- Job: close the gear chamber of a waterproof servo, carry the upper shaft supports and mount the whole unit.
- Datum: middle of the lower face, z up. Outline of the case below: 40 x 20, corners R2.5.
- Below: spigot 17.97 wide, round-ended on centres x ±9.75, 2.8 high, with a 0.6 O-ring in a groove 17.04 across at z 0.2 to 1.0, which seals against the cover; four M2 screws on 35 x 15, reaching 5.6 in.
- Output, x 9.75: wheel 17.54 across up to z 7.25; bearing 6 x 13 x 3.5 with its underside at z 10.2, 530 N in a stall; 6 mm shaft, sealed by a 6 x 0.6 O-ring below z 15.3. The arm sweeps at z 15.5.
- Bushes 3.01 across, 2.15 long, flanges against z 10.3, at x -1.25 (470 N) and x -10.25 (160 N). Gears there reach z 9.9.
- Mounting: face at z 2.2; rubber bushes with 4.6 necks on 48 x 10, slipped in from the ends; 60 overall at most.
- 5,000 a year, outdoors, little money for tooling.

Three shaft supports must line up with the case below, so chamber, mouth and seats are milled from below in one clamping, in 6061-T6. A die would cost too much here, and the bores would need machining anyway.

The mouth is 18.00 wide, which leaves the output wheel 0.23 a side and the walls 1 mm. The ceiling at z 10.2 clears the gears by 0.3. The bearing's seat is 12.99 across, for a light press, with a relief that keeps its floor off the inner ring.

Bearing and seal together need more height than the 13.4 mm body, so a collar 14.5 across rises 1.9 above it. The seal lies in a closed groove between two lips 0.35 thick and is squeezed 16%. The collar stays 0.2 below the arm.

A channel round the bushes lightens the roof and leaves 1.3 mm. The ears are 2.7 thick and 54.4 overall, with seats open through 3.2 throats that hold the bushes' necks.

The model, in FreeCAD:

```python
"""Gear cover."""

import math
import FreeCAD as App
import Part
from FreeCAD import Vector

LEAD_IN = 0.3  # chamfer at mouths and seats
EDGE_BREAK = 0.1
PRESS = 0.01  # interference of gears, bushes, pin and bearing rings
DRILL_POINT = 140
CASE_SCREW_D, CASE_SCREW_PITCH = 2, 0.4
CASE_L, CASE_W, CASE_R = 40, 20, 2.5
COVER_H = 13.4
CORNERS = [(sx * (CASE_L / 2 - CASE_R), sy * (CASE_W / 2 - CASE_R)) for sx in (-1, 1) for sy in (-1, 1)]
MOUTH_SPAN, MOUTH_W = 19.5, 18  # the round-ended mouth of cover and base
GLAND_W = 0.8
MODULE_2, PINION_2_TEETH, WHEEL_3_TEETH = 0.4, 9, 36
MODULE_3, PINION_3_TEETH, OUTPUT_WHEEL_TEETH = 0.5, 10, 34
OUTPUT_X = 9.75
CENTRE_X = OUTPUT_X - MODULE_3 * (PINION_3_TEETH + OUTPUT_WHEEL_TEETH) / 2
GEAR_2_X = CENTRE_X - MODULE_2 * (PINION_2_TEETH + WHEEL_3_TEETH) / 2
PIN_AXES = [(CENTRE_X, 0), (GEAR_2_X, 0)]
BEARING_OUTSIDE, BEARING_WIDTH, BEARING_RELIEF = 13, 3.5, 11.6  # 618/6, static rating 440 N; the worse one takes 365 N at the working torque, 640 N in a stall
BEARING_SEAT_D = BEARING_OUTSIDE - PRESS
RELIEF_H = 0.1
BUSH_SEAT_D = 3
SPOT_FACE_D, SPOT_FACE_DEPTH, BUSH_SEAT_DEPTH = 4, 0.1, 2.5  # in the cover
COVER_CHAMFER = 1.5
COLLAR_D, COLLAR_H, COLLAR_CHAMFER = 14.5, 1.9, 1
EAR_L, EAR_R, EAR_Z, EAR_T = 54.4, 3, 2.2, 2.7
EAR_BLEND, EAR_BREAK = 0.2, 0.15
MOUNT_X, MOUNT_Y, MOUNT_D, THROAT_W = 24, 5, 4.6, 3.2  # standard servo mount, 48 x 10
CEILING_H = 10.2  # 0.3 over wheel 3
CHANNEL_R, CHANNEL_W, CHANNEL_DEPTH = 5.6, 4.2, 1.9  # lightens the roof round the bushes
SHAFT_GLAND_D = 7
LIP_T = 0.35
LIP_BORE = 6.1
CASE_THREAD_DEPTH, CASE_DRILL_DEPTH = 6.4, 7.6


def drilled(d, depth):
    """A blind hole with the drill's point, going up from z = 0."""
    point = d / 2 / math.tan(math.radians(DRILL_POINT / 2))
    profile = Part.makePolygon([
        Vector(0, 0, 0),
        Vector(d / 2, 0, 0),
        Vector(d / 2, 0, depth),
        Vector(0, 0, depth + point),
        Vector(0, 0, 0),
    ])
    return Part.Face(profile).revolve(Vector(0, 0, 0), Vector(0, 0, 1), 360)


def rims(part, z, radius):
    """The circular edges of that radius at that height."""
    return [
        e for e in part.Edges
        if isinstance(e.Curve, Part.Circle) and abs(e.Curve.Center.z - z) < 1e-4 and abs(e.Curve.Radius - radius) < 1e-4
    ]


def edges_at(part, z):
    """The edges whose centres are at that height."""
    return [e for e in part.Edges if abs(e.CenterOfMass.z - z) < 1e-4]


def line(a, b):
    return Part.LineSegment(Vector(*a), Vector(*b)).toShape()


def arc(a, b, c):
    return Part.Arc(Vector(*a), Vector(*b), Vector(*c)).toShape()


def rounded_rectangle(length, width, r, z=0):
    x, y = length / 2, width / 2
    k = r * (1 - math.sqrt(0.5))
    return Part.Face(Part.Wire([
        line((-x + r, -y, z), (x - r, -y, z)),
        arc((x - r, -y, z), (x - k, -y + k, z), (x, -y + r, z)),
        line((x, -y + r, z), (x, y - r, z)),
        arc((x, y - r, z), (x - k, y - k, z), (x - r, y, z)),
        line((x - r, y, z), (-x + r, y, z)),
        arc((-x + r, y, z), (-x + k, y - k, z), (-x, y - r, z)),
        line((-x, y - r, z), (-x, -y + r, z)),
        arc((-x, -y + r, z), (-x + k, -y + k, z), (-x + r, -y, z)),
    ]))


def case_block():
    return rounded_rectangle(CASE_L, CASE_W, CASE_R).extrude(Vector(0, 0, COVER_H))


def oval(width):
    """The round-ended outline that mouths, spigots and seals share."""
    x, r = MOUTH_SPAN / 2, width / 2
    return Part.Face(Part.Wire([
        line((-x, -r, 0), (x, -r, 0)),
        arc((x, -r, 0), (x + r, 0, 0), (x, r, 0)),
        line((x, r, 0), (-x, r, 0)),
        arc((-x, r, 0), (-x - r, 0, 0), (-x, -r, 0)),
    ]))


def ear_plate(thickness):
    """The plate of both ears, with its open mounting holes."""
    up = Vector(0, 0, thickness)
    plate = rounded_rectangle(EAR_L, CASE_W, EAR_R, EAR_Z).extrude(up)
    neck = math.sqrt((MOUNT_D / 2) ** 2 - (THROAT_W / 2) ** 2)
    for sx in (-1, 1):
        for y in (-MOUNT_Y, MOUNT_Y):
            low, high = y - THROAT_W / 2, y + THROAT_W / 2
            inner, outer = sx * (MOUNT_X + neck), sx * EAR_L
            slot = Part.Face(Part.Wire([
                arc((inner, low, EAR_Z), (sx * (MOUNT_X - MOUNT_D / 2), y, EAR_Z), (inner, high, EAR_Z)),
                line((inner, high, EAR_Z), (outer, high, EAR_Z)),
                line((outer, high, EAR_Z), (outer, low, EAR_Z)),
                line((outer, low, EAR_Z), (inner, low, EAR_Z)),
            ]))
            plate = plate.cut(slot.extrude(up))
    return plate


def ears():
    """Both ears, with their upper edges broken and a blend up to the end walls."""
    ear_top = EAR_Z + EAR_T
    over = Part.makeBox(2 * EAR_L, 2 * CASE_W, EAR_T, Vector(-EAR_L, -CASE_W, ear_top)).cut(case_block())
    foot = [
        e for e in edges_at(over, ear_top)
        if abs(e.CenterOfMass.x) < CASE_L / 2 + 1 and abs(e.CenterOfMass.y) < CASE_W / 2 + 1
    ]
    over = over.makeFillet(EAR_BLEND, foot)
    plate = ear_plate(EAR_T)
    broken = plate.makeChamfer(EAR_BREAK, edges_at(plate, ear_top))
    return ear_plate(EAR_T + EAR_BLEND).cut(over).cut(plate.cut(broken))


def roof_channel():
    start, end = GEAR_2_X, CENTRE_X + CHANNEL_W / 2
    tip = end + CHANNEL_W / 2
    r_in, r_out = CHANNEL_R - CHANNEL_W / 2, CHANNEL_R + CHANNEL_W / 2
    return Part.Face(Part.Wire([
        line((start, r_out, 0), (end, r_out, 0)),
        arc((end, r_out, 0), (tip, CHANNEL_R, 0), (end, r_in, 0)),
        line((end, r_in, 0), (start, r_in, 0)),
        arc((start, r_in, 0), (start - r_in, 0, 0), (start, -r_in, 0)),
        line((start, -r_in, 0), (end, -r_in, 0)),
        arc((end, -r_in, 0), (tip, -CHANNEL_R, 0), (end, -r_out, 0)),
        line((end, -r_out, 0), (start, -r_out, 0)),
        arc((start, -r_out, 0), (start - r_out, 0, 0), (start, r_out, 0)),
    ]))


top = COVER_H + COLLAR_H
seat_floor, spot_face = CEILING_H + BEARING_WIDTH, CEILING_H + SPOT_FACE_DEPTH

cover = case_block()
cover = cover.makeChamfer(COVER_CHAMFER, edges_at(cover, COVER_H))
cover = cover.fuse(ears()).removeSplitter()
cover = cover.fuse(Part.makeCylinder(COLLAR_D / 2, COLLAR_H, Vector(OUTPUT_X, 0, COVER_H))).removeSplitter()
cover = cover.makeChamfer(COLLAR_CHAMFER, edges_at(cover, top))

# Gear chamber
cover = cover.cut(oval(MOUTH_W).extrude(Vector(0, 0, CEILING_H)))
mouth = [
    e for e in edges_at(cover, 0)
    if abs(e.CenterOfMass.x) < CASE_L / 2 - 2 and abs(e.CenterOfMass.y) < CASE_W / 2 - 0.5
]
cover = cover.makeChamfer(LEAD_IN, mouth)
cover = cover.cut(roof_channel().extrude(Vector(0, 0, CEILING_H + CHANNEL_DEPTH)))

# Seats of the bearing, the shaft seal and the two bushes
output = Vector(OUTPUT_X, 0, 0)
cover = cover.cut(Part.makeCylinder(BEARING_SEAT_D / 2, seat_floor, output))
cover = cover.cut(Part.makeCylinder(BEARING_RELIEF / 2, seat_floor + RELIEF_H, output))
cover = cover.cut(Part.makeCylinder(LIP_BORE / 2, top + 1, output))
cover = cover.cut(Part.makeCylinder(SHAFT_GLAND_D / 2, GLAND_W, Vector(OUTPUT_X, 0, top - LIP_T - GLAND_W)))
for x, y in PIN_AXES:
    cover = cover.cut(Part.makeCylinder(SPOT_FACE_D / 2, spot_face, Vector(x, y, 0)))
    cover = cover.cut(Part.makeCylinder(BUSH_SEAT_D / 2, spot_face + BUSH_SEAT_DEPTH, Vector(x, y, 0)))
cover = cover.makeChamfer(EDGE_BREAK, rims(cover, spot_face, BUSH_SEAT_D / 2))
cover = cover.makeChamfer(LEAD_IN, rims(cover, CEILING_H, BEARING_SEAT_D / 2))

# M2 holes for the case screws
for x, y in CORNERS:
    cover = cover.cut(Part.makeCylinder(CASE_SCREW_D / 2, CASE_THREAD_DEPTH, Vector(x, y, 0)))
    cover = cover.cut(drilled(CASE_SCREW_D - CASE_SCREW_PITCH, CASE_DRILL_DEPTH).translated(Vector(x, y, 0)))

result = cover.removeSplitter()
Part.show(result)
```
